- Carries a chain's idler sprocket and lets the chain be tightened.
- Datum: the idler's axis at mid-adjustment, on the column wall's face; x points away from the driving shaft.
- Idler: on an M16 x 50 bolt, with a 3 mm washer under it. The bearing's ring is 18.3 mm wide, its middle 32.8 mm off the wall. The bolt's end runs in a 16.4 mm slot in the wall, which steers it.
- Clamping: two M8 threads in the wall at x = -62, 26 mm apart.
- Adjustment: 7 mm either way. An M8 screw in a lug at x = -107 pushes from there, 13 mm off the wall.
- Pull on the idler: up to 2.6 kN toward the driving shaft.
- The chain's inner side runs 24.5 mm off the wall. The steel fork that ties the chain to its slide passes beside the block, 30.2 mm from the block's centre line and from 15.7 mm off the wall upward.
- 480 a year; oily dust.

The stack fixes the thickness: 32.8 mm less half the ring and the washer leaves 20.6 mm. Bright bar comes in 20.64 mm, so both faces stay as bought and only the ends, slots and thread need work. It is mild steel, zinc plated, and the chain passes 3.9 mm above it.

The M16 bolt threads through the full thickness, and about 8 mm of it sticks out below to run in the wall's slot.

Two slots, 9 mm wide with 14 mm between end centres, give the adjustment. The tail runs to x = -85, so the jack screw meets it square and takes the chain's pull in compression. The screws only stop the block from tipping: 2.6 kN acts 19.8 mm above the jack, which is 51 N m, and about 1.1 kN on each M8, 23 mm from the tail's edge. The block is 57.15 mm wide, a stock size that lets the chain's fork pass with 1.6 mm to spare; a wider bar than this would risk being struck.

The part in build123d (millimetres):

```python
"""Take-up block."""

import math
from collections import defaultdict, namedtuple
from build123d import *

T5 = 4.76
T6 = 6.35
T10 = 9.53
T13 = 12.7
T16 = 15.88
COARSE = {4: 0.7, 5: 0.8, 6: 1, 8: 1.25, 10: 1.5, 12: 1.75, 16: 2, 24: 3}
CLEAR = {4: 4.5, 5: 5.5, 6: 6.6, 8: 9, 10: 11, 12: 13.5}  # ISO 273, medium
DRILL_POINT = 0.3  # height of a drill's point over its diameter
LEAN, ARM_LEAN = 25, 20
FOOT_SPAN = 850


def polar(centre, radius, angle):
    return centre[0] + radius * math.cos(math.radians(angle)), centre[1] + radius * math.sin(math.radians(angle))


def ab(y, z):
    """An upright point, on the column."""
    return polar(polar((0, 0), y, LEAN), z, 90 + LEAN)


def row(first, last, count):
    return [first + (last - first) * k / (count - 1) for k in range(count)]


def grid(centre, across, along):
    return [(centre[0] + i * across / 2, centre[1] + j * along / 2) for i in (-1, 1) for j in (-1, 1)]


def pair(centre, apart, angle):
    return [polar(centre, side * apart / 2, angle) for side in (-1, 1)]


ARM_GAP = 63.5
BEAM_TOP = 190
ARM_ROOT_Y = 105
FLANGE_BOLTS = grid((0, 0), 132, 60)


def on_arm(along, out):
    return polar(polar((ARM_ROOT_Y, BEAM_TOP), along, 90 + ARM_LEAN), out, 180 + ARM_LEAN)


PAD_BOLTS = grid((0, 0), 132, 52)
COLUMN_HALF, SIDE_T = 38, T13
COLUMN_GAP = 2 * (COLUMN_HALF - SIDE_T)
FRONT = 322
RISER = 474
STEP = 925
HEAD_TOP = 1198
WINCH = (589, 500)
ELEVATOR = (550, 721)
TRANSFER = (1196, 1077)
STOP_BRACKET = [(447, 358), (398, 358), (398, 305)]
BUFFER_A = 428
SLING_X = -128
ROLLER_L = 89
ROLLER_SEAT = COLUMN_HALF - SLING_X - ROLLER_L / 2
END_PLAY = 0.5
AXLE_L = ROLLER_SEAT + ROLLER_L + END_PLAY
CORE_D = 84
CORE_L = 85
SPIGOT_D = 60
SPIGOT_L = 2.5
REEL_DRUM = [(SPIGOT_D, SPIGOT_L), (CORE_D, SPIGOT_L + CORE_L), (SPIGOT_D, 2 * SPIGOT_L + CORE_L)]
DRUM_L = REEL_DRUM[-1][1]
CORE_FLAT = 27
CLAMP_SCREWS = pair((0, 0), 50, 0)
Shafting = namedtuple("Shafting", "d span_d outside engage gap pin key_w key_h key_t")  # keys to DIN 6885
HEAVY = Shafting(40, 38.1, 58, 32, 34, 12, 12, 8, 5)  # spans are inch bar
LIGHT = Shafting(25, 23.81, 42, 24, 26, 8, 8, 7, 4)  # the gap lets a span back out of its sleeve between standing stations
Shell = namedtuple("Shell", "outside screws seat")  # half of a split coupling: its screws' distance from the axis, and their heads' from the split
SHELLS, SHELL_SLIT, SHELL_SCREWS = {HEAVY: Shell(64, 24.5, 12), LIGHT: Shell(46, 17.5, 7)}, 1, 4
Unit = namedtuple("Unit", "bore ring width bolts bolt ear flange height reach")  # oval flange units to ISO 3228
UNIT_40 = Unit(40, 53, 100, 144, 12, 16, 14, 34, 44)
UNIT_25 = Unit(25, 37, 68, 99, 10, 14, 12, 26, 36)
BAR_T = 20.637
BLOCK_BOLTS = 76
CHAIN_P = 12.7
TEETH = 18
PITCH_R = CHAIN_P / 2 / math.sin(math.pi / TEETH)
LIFT_LINKS, TRANSFER_LINKS = 33, 52  # pitches between the wheels
LIFT_IDLER = polar(ELEVATOR, LIFT_LINKS * CHAIN_P, 90)
TRANSFER_IDLER = polar(TRANSFER, TRANSFER_LINKS * CHAIN_P, 180)
TAKEUP_W, TAKEUP_NOSE, TAKEUP_TAIL, TAKEUP_SLOT_X, TAKEUP_SLOTS, TAKEUP_TRAVEL = 57.15, 25, 85, 62, 26, 14
JACK_H = 13
DOG_REACH = 38
DOG_SCREWS = 44
DOG_W = 64
LINK_LUG = 13.9
LIFT_DOG = (ELEVATOR[0] - PITCH_R, ELEVATOR[1] + 26.5 * CHAIN_P)
TRANSFER_DOG = (TRANSFER_IDLER[0] + 1.5 * CHAIN_P, TRANSFER[1] + PITCH_R)
RAIL_PITCH = 60
RUNNER_H = 30
SEAT_DEPTH = 1.6
RAIL_X = COLUMN_HALF - SEAT_DEPTH
SLIDE_X = RAIL_X + RUNNER_H
Rail = namedtuple("Rail", "start angle length runners")  # runners: how far along the blocks stand
LIFT_RAIL = Rail((385, 376), 90, 536, (299, 449))
TRANSFER_RAIL = Rail((RISER, 1150), 0, 730, (42, 120))
SEPARATOR_RAIL = Rail((670, 1150), 0, 400, (200, 350))
LIFT_DOWN, LIFT_UP, TRANSFER_TRAVEL, STROKE = 254, 35, 565, 150
LIFT_UNDER = 4
LIFTER_TOP = STEP + LIFT_DOWN - LIFT_UNDER
STOP_TIP = 1303
SEPARATOR_X = 104
SEPARATOR_FRONT = 495
SEPARATOR_LOW = 1044
SEPARATOR_TOP = 1187
SLOT_B = 1107
GROOVE_DEPTH = 3
YOKE_A = 748
YOKE_W = 47.625
YOKE_D = 38.1
YOKE_TOE = 16
YOKE_X = SEPARATOR_X + GROOVE_DEPTH - YOKE_W / 2
YOKE_SCREWS = pair((YOKE_A + YOKE_D / 2, SLOT_B), 18, 0)
RAM_B = 1067
RAM_H = 36
RAM_NOSE = 30
ROD_THREAD = 24
RAM_L = 105 + STROKE
FLOAT_L = 38
FLOAT_THREAD = 14
RAM_A = YOKE_A + YOKE_TOE + FLOAT_L + ROD_THREAD - FLOAT_THREAD + RAM_NOSE
RAM_FEET = grid((RAM_L / 2, 0), RAM_L + 56, 36)
STRIP_T = 8
STRIP_END = 28
SHORT_STRIP, RISER_STRIP, HEAD_STRIP, LIFTER_STRIP, STOP_STRIP = (143, 2), (272, 3), (615, 4), (325, 3), (100, 2)
Lining = namedtuple("Lining", "piece strip start angle")  # the strip runs from start at that angle, its face to the left
STEP_LININGS = [Lining("Short strip", SHORT_STRIP, (FRONT, STEP + STRIP_T - SHORT_STRIP[0]), 90), Lining("Short strip", SHORT_STRIP, (FRONT + 0.5, STEP), 0)]
HEAD_LININGS = [Lining("Riser strip", RISER_STRIP, (RISER, HEAD_TOP + STRIP_T - RISER_STRIP[0]), 90), Lining("Head strip", HEAD_STRIP, (RISER + 0.5, HEAD_TOP), 0)]
LIFTER_LININGS = [Lining("Lifter strip", LIFTER_STRIP, (FRONT, LIFTER_TOP + STRIP_T - LIFTER_STRIP[0]), 90), Lining("Short strip", SHORT_STRIP, (FRONT + 0.5, LIFTER_TOP), 0)]
STOP_LININGS = [Lining("Stop strip", STOP_STRIP, (RISER, STOP_TIP - STOP_STRIP[0]), 90)]
SEPARATOR_LININGS = [Lining("Short strip", SHORT_STRIP, (SEPARATOR_FRONT, SEPARATOR_LOW), 90)]
SENSOR_X = SEPARATOR_X + T10
STANDOFF_L = 75
Eye = namedtuple("Eye", "x a reach outline centre size screws")  # outline and centre: (out from x, b)
TOP_EYE = Eye(SENSOR_X, 586, 90, [(0, SEPARATOR_LOW), (24, SEPARATOR_LOW), (90, 1158), (90, 1186), (0, 1186)], (50, 1172), (80, 28), [(612, 1075), (612, 1140)])  # its tip ends at the separator's edge
STEP_EYE = Eye(COLUMN_HALF + STANDOFF_L, 504, 72, [(0, 964), (16, 964), (72, 1018), (50, 1018), (50, 1040), (0, 1040)], (31, 1029), (38, 22), [(531, 974), (531, 1002)])  # on the column, behind the riser
LIFT_PROBE, TRANSFER_PROBE = (426, 405), (490, 1155)
MINI_SCREWS = pair((3, 0), 20, 90)
BEAM, EARLY = 13, 15  # the beams run this high over the strips; the travel switches trip this far before the end
STEP_BEAM, HEAD_BEAM = (488, STEP + STRIP_T + BEAM), (1138, HEAD_TOP + STRIP_T + BEAM)
LIFT_END, TRANSFER_END = (509, LIFT_DOG[1] + DOG_W / 2 + LIFT_UP - EARLY), (TRANSFER_DOG[0] + DOG_W / 2 + TRANSFER_TRAVEL - EARLY, TRANSFER_DOG[1])
HOME_BRACKET = [(0, 968), (0, 1022), (-62, 1022), (-62, 1172)]  # (x from the column's side, b)
HOME_OUTLINE = [(580, 968), (615, 968), (615, 1050), (506, 1172), (475, 1172), (475, 1140), (580, 1040)]
HOME_SCREWS = [(597, 978), (597, 1000)]
LIMIT_FOOT = [(898, 162), (898, 270)]
JUNCTION = (525, 972)
VALVE = (700, 985)
CONNECTOR = (712, 650)
JUNCTION_EARS, VALVE_EARS, CONNECTOR_EARS = [(47, 28), (-28, -47)], [(-57, -12), (57, -12)], [(-65, 32), (65, 32)]
TRUNK_A = 368
SADDLES_B = (520, 690)
SADDLE_EAR = 22
STOP_BOX_AT = 930
STOP_BOX_EARS = [(-17, -40), (17, 40)]
X, Y, Z = Vector(1, 0, 0), Vector(0, 1, 0), Vector(0, 0, 1)
BASE = (Align.CENTER, Align.CENTER, Align.MIN)
CUT = Mode.SUBTRACT
Tap = namedtuple("Tap", "at along d depth blind pitch")


def tap(at, along, d, depth, blind=False, pitch=None):
    return Tap(Vector(at), along, d, depth, blind, pitch or COARSE[d])


def through(points, d, t, pitch=None):
    """Tapped holes through a plate of thickness t."""
    return [tap((*p, t), -Z, d, t, pitch=pitch) for p in points]


def rail_holes(rail):
    count = int((rail.length - 40) // RAIL_PITCH) + 1
    end = (rail.length - (count - 1) * RAIL_PITCH) / 2
    return row(end, rail.length - end, count)


def rail_points(rail):
    return [polar(rail.start, along, rail.angle) for along in rail_holes(rail)]


def strip_holes(strip):
    return row(STRIP_END, strip[0] - STRIP_END, strip[1])


def lining_taps(linings, z, wall=None):
    """M5 holes under wear strips: through a web of that wall, or blind in a plate's edge."""
    return [tap((*polar(one.start, along, one.angle), z), Vector(polar((0, 0), 1, one.angle - 90)), 5, wall or 11, not wall) for one in linings for along in strip_holes(one.strip)]


def takeup_points(idler, angle):
    return pair(polar(idler, -TAKEUP_SLOT_X, angle), TAKEUP_SLOTS, angle + 90)


def dog_points(pins, angle):
    return pair(polar(pins, -DOG_REACH, angle), DOG_SCREWS, angle + 90)


def mini_points(centre, angle):
    return [polar(polar(centre, u, angle), v, angle + 90) for u, v in MINI_SCREWS]


def coupling_length(line):
    return 2 * line.engage + line.gap


def shell_screws(line):
    return [(k + 0.5) * coupling_length(line) / SHELL_SCREWS for k in range(SHELL_SCREWS)]


WINCH_BOLTS = pair(WINCH, UNIT_40.bolts, 90 + LEAN)
BOX_EARS = [(c[0] + u, c[1] - v) for c, ears in ((JUNCTION, JUNCTION_EARS), (VALVE, VALVE_EARS), (CONNECTOR, CONNECTOR_EARS)) for u, v in ears]
TAPS = {
    "Arm sole": through([(0, 0)], 24, T16),
    "Arm web": [tap((*on_arm(STOP_BOX_AT + v, 0), ARM_GAP / 2 + u), Vector(polar((0, 0), 1, 180 + ARM_LEAN)), 5, T5) for u, v in STOP_BOX_EARS],
    "Column sole": through([(0, FOOT_SPAN)], 24, T16),
    "Column flange": through(FLANGE_BOLTS, 12, T16),
    "Lifter side": [
        *through(WINCH_BOLTS, 12, SIDE_T),
        *through([LIFT_PROBE], 12, SIDE_T, pitch=1),
        *through([*pair(TRANSFER, UNIT_25.bolts, 90), *(ab(*p) for p in LIMIT_FOOT)], 10, SIDE_T),
        *through(pair(ELEVATOR, BLOCK_BOLTS, 90) + takeup_points(LIFT_IDLER, 90), 8, SIDE_T),
        *through([(RAM_A + u, RAM_B + v) for u, v in RAM_FEET], 8, SIDE_T),
        *through(rail_points(LIFT_RAIL) + rail_points(SEPARATOR_RAIL) + STEP_EYE.screws, 5, SIDE_T),
        *through([p for centre in (STEP_BEAM, HEAD_BEAM, LIFT_END) for p in mini_points(centre, 0)], 4, SIDE_T),
    ],
    "Reel side": [
        *through(WINCH_BOLTS, 12, SIDE_T),
        *through(pair(ELEVATOR, UNIT_25.bolts, 90), 10, SIDE_T),
        *through(pair(TRANSFER, BLOCK_BOLTS, 90 + LEAN) + takeup_points(TRANSFER_IDLER, 180), 8, SIDE_T),
        *through(rail_points(TRANSFER_RAIL) + HOME_SCREWS + BOX_EARS + [(TRUNK_A - SADDLE_EAR, b) for b in SADDLES_B], 5, SIDE_T),
        *through(mini_points(TRANSFER_END, -90), 4, SIDE_T),
    ],
    "Step web": lining_taps(STEP_LININGS, COLUMN_GAP / 2, T5),
    "Head web": lining_taps(HEAD_LININGS, COLUMN_GAP / 2, T5),
    "Stop bracket": [tap((BUFFER_A, STOP_BRACKET[0][1], SLIDE_X - COLUMN_HALF + T13 / 2), -Y, 6, T6)],
    "Jack lug": through([(0, JACK_H)], 8, T10),
    "Buffer lug": through([(0, JACK_H)], 6, T13),
    "Drive dog": through([(-LINK_LUG, 0)], 4, T6),
    "Roller axle": [tap((0, 0, AXLE_L), -Z, 10, 19, True)],
    "Reel drum": [tap((CORE_D / 2, 0, DRUM_L / 2), -X, 6, (CORE_D - HEAVY.d) / 2), *(tap((0, CORE_FLAT, DRUM_L / 2 + z), -Y, 6, CORE_FLAT - HEAVY.d / 2 + 1) for z, _ in CLAMP_SCREWS)],
    **{name: [tap((SHELL_SLIT / 2, -SHELLS[line].screws, z), X, 6, SHELLS[line].screws + 1) for z in shell_screws(line)] for name, line in (("Large shell", HEAVY), ("Small shell", LIGHT))},
    "Take-up block": through([(0, 0)], 16, BAR_T),
    "Lifter plate": lining_taps(LIFTER_LININGS, T13 / 2) + through(dog_points(LIFT_DOG, 0), 8, T13),
    "Transfer carriage": lining_taps(STOP_LININGS, T13 / 2) + through(dog_points(TRANSFER_DOG, -90), 8, T13),
    "Separator plate": lining_taps(SEPARATOR_LININGS, T10 / 2) + through(TOP_EYE.screws, 5, T10),
    "Separator yoke": [
        tap((COLUMN_HALF + RAM_H - YOKE_X, -YOKE_D / 2, RAM_B - SEPARATOR_LOW), Y, 12, YOKE_TOE, pitch=1.25),
        *(tap((YOKE_W / 2, a - YOKE_A - YOKE_D / 2, b - SEPARATOR_LOW), -X, 8, 20, True) for a, b in YOKE_SCREWS),
    ],
    "Home bracket": [tap((HOME_BRACKET[-1][0], TRANSFER_PROBE[1], HOME_OUTLINE[1][0] - TRANSFER_PROBE[0]), -X, 12, T6, pitch=1)],
    "Tie pad": through(PAD_BOLTS, 10, T13),
    "Stand pad": through([(0, 0)], 16, T13),
    **{name: [tap((0, out, SEPARATOR_TOP - b), X, 4, T5) for out, b in pair(eye.centre, eye.size[0] - 16, 0)] for name, eye in (("Top sensor bracket", TOP_EYE), ("Step sensor bracket", STEP_EYE))},
}


def at(origin, z=Z, x=None):
    """A place whose own Z and X point as given."""
    return Location(Plane(origin, x_dir=x, z_dir=z))


def pad(x0, x1, y0, y1, z0, z1, mode=Mode.ADD, place=Location()):
    with Locations(place * Pos(x0, y0, z0)):
        Box(x1 - x0, y1 - y0, z1 - z0, align=Align.MIN, mode=mode)


def tapped(piece):
    """Cuts a piece's tapped holes; a blind one runs on as its core hole, with the drill's point."""
    kinds = defaultdict(list)
    for one in TAPS[piece]:
        kinds[one[2:]].append(at(one.at, one.along))
    for (d, depth, blind, pitch), mouths in kinds.items():
        with Locations(*mouths):
            Cylinder(d / 2, depth, align=BASE, mode=CUT)
            if blind:
                Cylinder((d - pitch) / 2, depth + 3 * pitch, align=BASE, mode=CUT)
                with Locations((0, 0, depth + 3 * pitch)):
                    Cone((d - pitch) / 2, 0, DRILL_POINT * (d - pitch), align=BASE, mode=CUT)


with BuildPart() as block:
    pad(-TAKEUP_TAIL, TAKEUP_NOSE, -TAKEUP_W / 2, TAKEUP_W / 2, 0, BAR_T)
    with BuildSketch():
        with Locations(*takeup_points((0, 0), 0)):
            SlotCenterToCenter(TAKEUP_TRAVEL, CLEAR[8])
    extrude(amount=BAR_T, mode=CUT)
    tapped("Take-up block")

result = block.part
```
